In a starter's auxiliary blocks, each make contact has two fixed terminals facing each other. Design that terminal: 12 per starter, 240,000 a year. Zero is the middle of the contact on the pocket's floor; y runs outwards, z forwards.

- Tip: 2.5 mm across, on the floor side at y 4, facing forwards, pressed with 0.5 N. The floor is solid from y 2.4.
- Screw: M3 x 8 with a 0.8 mm captive washer, at y 9, driven from the front at 0.5 N m. It clamps a ferrule on each side; the wires enter from the outer end.
- Pocket: 6.9 mm wide at the floor, ending at y 13.9. Ribs 4.2 mm apart at the floor, between y 6.3 and 11.9, give a seat at z 12.
- The moving bridge reaches y 5.25 and is put in from the front after the terminals.

It carries one coil's 24 V DC, at most 2.7 A for 0.1 s.

The tip lies on the floor and the screw 12 mm in front of it, so the terminal is a U bent from 0.8 mm brass in a progressive die, 6.6 mm wide, with inner radii of one thickness.

The rear arm lies flat on the pocket's floor, which backs the tip against the spring. It is narrowed to 3.6 mm up to y 12, and so passes between the ribs with 0.3 mm on each side.

The front arm rests on those ribs and takes the screw. Sheet alone would give M3 1.6 turns; a collar drawn 1 mm out behind makes 3.6. This arm starts at y 5.5, so the bridge drops past it with 0.25 mm to spare and the block can be filled from the front.

Fully driven, the screw's tip still stands 4.8 mm clear of the rear arm. The narrow arm carries 2.7 A / (3.6 x 0.8 mm) = 0.9 A/mm².

The part in CadQuery (millimetres):

```python
"""Block contact. Here z starts at the starter's mounting panel, so the pocket's floor, the brief's zero, is at z 113."""

import cadquery as cq

SHEET = 0.8
COLLAR_H = 1
AUX_TIP_Y = 4
AUX_W = 3.6
BLOCK_SCREW_Y = 9
BLOCK_FLOOR = 113
BLOCK_SEAT = 125
BLOCK_WEB_Y = 13.3


def mirrored(half):
    """An outline from its right half."""
    return half + [(-x, y) for x, y in reversed(half)]


def block(x0, x1, y0, y1, start, end):
    return cq.Workplane("XY", origin=(x0, y0, start)).box(x1 - x0, y1 - y0, end - start, centered=False)


def tapped_collar(body, y, seat):
    """M3 thread in a collar that is drawn out behind the sheet."""
    collar = cq.Workplane("XY", origin=(0, y, seat)).circle((3 + SHEET) / 2).extrude(-COLLAR_H)
    bore = cq.Workplane("XY", origin=(0, y, seat - COLLAR_H)).circle(3 / 2).extrude(COLLAR_H + SHEET)
    return body.union(collar).cut(bore)


outside = (
    block(-3.3, 3.3, 1, BLOCK_WEB_Y + SHEET / 2, BLOCK_FLOOR, BLOCK_SEAT + SHEET)
    .edges("|X and >Y")
    .fillet(2 * SHEET)
)
inside = (
    block(-4, 4, 0, BLOCK_WEB_Y - SHEET / 2, BLOCK_FLOOR + SHEET, BLOCK_SEAT)
    .edges("|X and >Y")
    .fillet(SHEET)
)
contact = outside.cut(inside)

contact = contact.cut(block(-4, 4, 0, BLOCK_SCREW_Y - 3.5, BLOCK_SEAT - 1, BLOCK_SEAT + 2))
contact = contact.cut(
    cq.Workplane("XY", origin=(0, 0, BLOCK_FLOOR - 1))
    .polyline(mirrored([(4, 0), (4, 12), (AUX_W / 2, 12), (AUX_W / 2, AUX_TIP_Y - 1.5)]))
    .close()
    .extrude(3)
)
contact = tapped_collar(contact, BLOCK_SCREW_Y, BLOCK_SEAT)

result = contact
```
